The base joint of a robot is driven by a belt onto a hollow reducer shaft. Design the pulley for that shaft. Datum: the shaft's end face.

- Shaft: 45 mm outside, 36 mm bore, six M3 tapped holes on a 40.5 mm circle in the end.
- Belt: 5 mm pitch, curved teeth, 20 mm wide, centred 10.5 mm beyond the datum. The motor's pulley has 32 teeth and flanges; the reduction is 1.25.
- The endless belt is slid on sideways, with this pulley already in place; the fixed plate named below carries the motor, and comes on with the belt.
- A tube of 33 mm diameter passes through the middle and turns slowly. Nothing may touch it.
- The reducer's housing lies 5.5 mm behind the datum, a fixed plate 24.5 mm beyond it.
- Peak 7 N m, with 219 N of belt pull; up to 3,800 rpm.
- 400 a year.

The reduction of 1.25 from 32 teeth gives 40 teeth, 62.5 mm over the tips. The toothed face is 21 mm wide for the 20 mm belt. There are no flanges, so the belt slides on from the side; the motor's pulley guides it.

I turn the blank from 7075-T6 bar and mill the grooves. This alloy is light at 3,800 rpm and harder than common aluminium, which helps the teeth.

A rim of 45 mm bore reaches 2.5 mm over the shaft and centres the pulley. A 5.5 mm web lies on the shaft's end and takes six M3 screws. At peak each one carries 7 / 0.02025 / 6 = 58 N.

The heads sit in a 47 mm recess inside the teeth, where 5.6 mm of metal remains under the grooves. The web's 35.5 mm bore clears the tube by 1.25 mm. The screw heads reach 0.25 mm past its edge, and clear the tube by 1 mm. The outer face ends 3.5 mm before the fixed plate.

CAD program (CadQuery, mm):

```python
"""Pulley 32, for the size 32 reducer. z = 0 is the reducer's seat; the shaft's end face, the datum, lies at z = -17.5, and beyond it is toward -z."""

import math
import cadquery as cq

LEAD_IN = 0.5           # chamfer at pilots and seats
CLEAR = {3: 3.4, 4: 4.5, 5: 5.5, 6: 6.6}

# Reducer
cover_h = 12            # input cover, which is the pilot
shaft_d = 45            # hollow wave generator
bore = 36
shaft_end = 17.5

# Belt
pitch = 5
teeth = 40
face = 21               # width of the teeth
height = 22             # from the motor's flange to the middle of the belt

carrier_height = 38     # The bridge that holds a motor beside a reducer

# The pulley groove for a curvilinear belt, ISO 13050 type H.
pitch_line = 0.57       # over the tips
depth = 2.16
bottom_r = 1.56
flare = math.radians(6)     # of each flank
tip_r = 0.48

PULLEY_WEB, PULLEY_PILOT = 5.5, 2.5

mid = height - cover_h - carrier_height
tip = round(teeth * pitch / math.pi / 2 - pitch_line, 2)
hub = shaft_d / 2 + 2.5
top, back, front = PULLEY_PILOT - shaft_end, mid + face / 2, mid - face / 2
heads, web = (shaft_d + bore) / 4 + 3.25, -shaft_end - PULLEY_WEB

# The section (radius, height), from the hub that centres it on the wave generator to its outer face
outside = [(hub, top), (hub, back), (tip, back), (tip, front)]
inside = [
    (shaft_d / 2 + LEAD_IN, top),
    (shaft_d / 2, top - LEAD_IN),
    (shaft_d / 2, -shaft_end),
    (bore / 2 - 0.25, -shaft_end),
    (bore / 2 - 0.25, web),
    (heads, web),
    (heads, front),
]
pulley = (
    cq.Workplane("XZ")
    .polyline(outside + inside[::-1])
    .close()
    .revolve(360, (0, 0, 0), (0, 1, 0))
)

# Tooth grooves: a round bottom with flared, tangent flanks
centre = tip - depth + bottom_r
mouth_r = bottom_r + depth * math.sin(flare)
bottom_x, bottom_y = centre - bottom_r * math.sin(flare), bottom_r * math.cos(flare)
mouth_x, mouth_y = centre + depth - mouth_r * math.sin(flare), mouth_r * math.cos(flare)
groove = (
    cq.Workplane("XY", origin=(0, 0, front))
    .moveTo(mouth_x, mouth_y)
    .lineTo(bottom_x, bottom_y)
    .threePointArc((centre - bottom_r, 0), (bottom_x, -bottom_y))
    .lineTo(mouth_x, -mouth_y)
    .close()
    .extrude(face)
    .val()
)
grooves = (
    cq.Workplane("XY")
    .polarArray(0, 0, 360, teeth)
    .eachpoint(lambda loc: groove.moved(loc))
)
pulley = (
    pulley.cut(grooves)
    .edges("|Z")
    .filter(lambda e: math.hypot(e.Center().x, e.Center().y) > tip - 0.01)
    .fillet(tip_r)
)

# Screw holes through the web
pulley_holes = (
    cq.Workplane("XY", origin=(0, 0, web))
    .polarArray((shaft_d + bore) / 4, 0, 360, 6)
    .circle(CLEAR[3] / 2)
    .extrude(PULLEY_WEB)
)

result = pulley.cut(pulley_holes)
```
